In a two-finger gripper, one crank is driven by a servo and turns a second one through gear teeth. Design the second crank, which swings the right finger.

- It turns on a fixed M3 screw, 30 mm from the driven crank's axis.
- The finger's M3 pivot is 31 mm from that screw, to match the guide links.
- The driven sector is 2.5 mm thick, with module 1.5, a pressure angle of 20 degrees and 20 teeth to the full circle. Its tooth centres lie 63 degrees from its own arm and every 18 degrees after that.
- The two arms always mirror each other. They swing from 1.5 to 63 degrees away from straight ahead, and the teeth point at each other across the middle.
- Play at the pivots is magnified at the finger, so keep it small.
- If only this finger is blocked, the servo's full 1.95 N m comes through the teeth.
- Indoor classroom use, 1,000 a year.

Equal speed on 30 mm centres means a pitch radius of 15 mm, the same as the mating sector. The arms mirror each other, so this crank needs a gap where its mate has a tooth. Its teeth therefore start half a pitch further on, at 72 degrees from the arm.

Over the swing the mesh point moves from 91.5 to 153 degrees. Eight teeth, from 72 to 198 degrees, cover that with teeth to spare at both ends.

The blank is laser-cut from 2.5 mm 5052 aluminium. The teeth are then milled for true flanks, and the two pivot holes are reamed to 3.07 mm. An M3 screw measures 2.87 to 2.98 mm over its thread, so each pivot has 0.09 to 0.20 mm of play.

With the finger blocked, the teeth carry 1950 / 15 = 130 N. By the Lewis formula that is 130 / (2.5 x 1.5 x 0.32), about 108 MPa, below the sheet's yield. The arm tapers from 12 mm to 10 mm. Two 3.2 mm holes flank the centre.

CAD program (OpenSCAD, mm):

```openscad
// Idler crank.

$fn = 120;

M3_PIVOT = 3.07;  // reamed: near shut, the links magnify a pivot's play five times at the pad
BOLT_R = 7;
PATTERN_HOLE = 3.2;
GRIP_T = 2.5;
MODULE = 1.5;
TEETH = 20;
SECTOR_TEETH = 8;
FIRST_TOOTH = 63;
PRESSURE_ANGLE = 20;
BACKLASH = 0.15;
GEAR_X = MODULE * TEETH / 2;
TIP_R = GEAR_X + MODULE;
CRANK_L = 31;
CRANK_DISC_R = 13;
CRANK_ROOT_W = 12;
CRANK_END_R = 5;
eps = 0.1;

base = GEAR_X * cos(PRESSURE_ANGLE);

function polar(radius, angle) = radius * [cos(angle), sin(angle)];

function involute(r) =
    let (a = acos(min(base / r, 1)))
    tan(a) * 180 / PI - a;

// Half a tooth's angle at this radius.
function flank(radius) =
    (PI * MODULE - BACKLASH) / (4 * GEAR_X) * 180 / PI + involute(GEAR_X) - involute(radius);

// Centre of the circle through three points.
function circumcentre(a, b, c) =
    let (d = 2 * (a.x * (b.y - c.y) + b.x * (c.y - a.y) + c.x * (a.y - b.y)))
    [(a * a) * (b.y - c.y) + (b * b) * (c.y - a.y) + (c * c) * (a.y - b.y),
     (a * a) * (c.x - b.x) + (b * b) * (a.x - c.x) + (c * c) * (b.x - a.x)] / d;

// Points along the shorter arc between two points.
function arc(centre, start, end, steps) =
    let (
        u = start - centre,
        v = end - centre,
        a = atan2(u.y, u.x),
        sweep = (atan2(v.y, v.x) - a + 540) % 360 - 180
    )
    [for (i = [0:steps]) centre + polar(norm(u), a + sweep * i / steps)];

// One involute tooth about +x, from the middle of one gap to the next.
module tooth() {
    gap = 180 / TEETH;
    side = [for (r = [base, (base + TIP_R) / 2, TIP_R]) polar(r, flank(r))];
    root = polar(CRANK_DISC_R, gap);
    chord = side[0] - root;
    root_r = (chord * chord) / (2 * (chord * polar(1, gap)));  // tangent to the disc

    half = concat(
        arc(polar(CRANK_DISC_R + root_r, gap), root, side[0], 16),
        arc(circumcentre(side[0], side[1], side[2]), side[0], side[2], 8),
        [[TIP_R, 0]]
    );
    polygon(concat(
        [[0, 0]],
        half,
        [for (i = [len(half) - 2:-1:0]) [half[i].x, -half[i].y]]
    ));
}

module outline() {
    for (k = [0:SECTOR_TEETH - 1])
        rotate(-(FIRST_TOOTH + (k + 1 / 2) * 360 / TEETH))
            tooth();
    circle(CRANK_DISC_R);
    polygon([
        [0, -CRANK_ROOT_W / 2],
        [CRANK_L, -CRANK_END_R],
        [CRANK_L, CRANK_END_R],
        [0, CRANK_ROOT_W / 2]
    ]);
    translate([CRANK_L, 0])
        circle(CRANK_END_R);
}

difference() {
    linear_extrude(GRIP_T)
        outline();

    for (x = [0, CRANK_L])
        translate([x, 0, -eps])
            cylinder(d = M3_PIVOT, h = GRIP_T + 2 * eps);
    for (x = [-BOLT_R, BOLT_R])
        translate([x, 0, -eps])
            cylinder(d = PATTERN_HOLE, h = GRIP_T + 2 * eps);
}
```
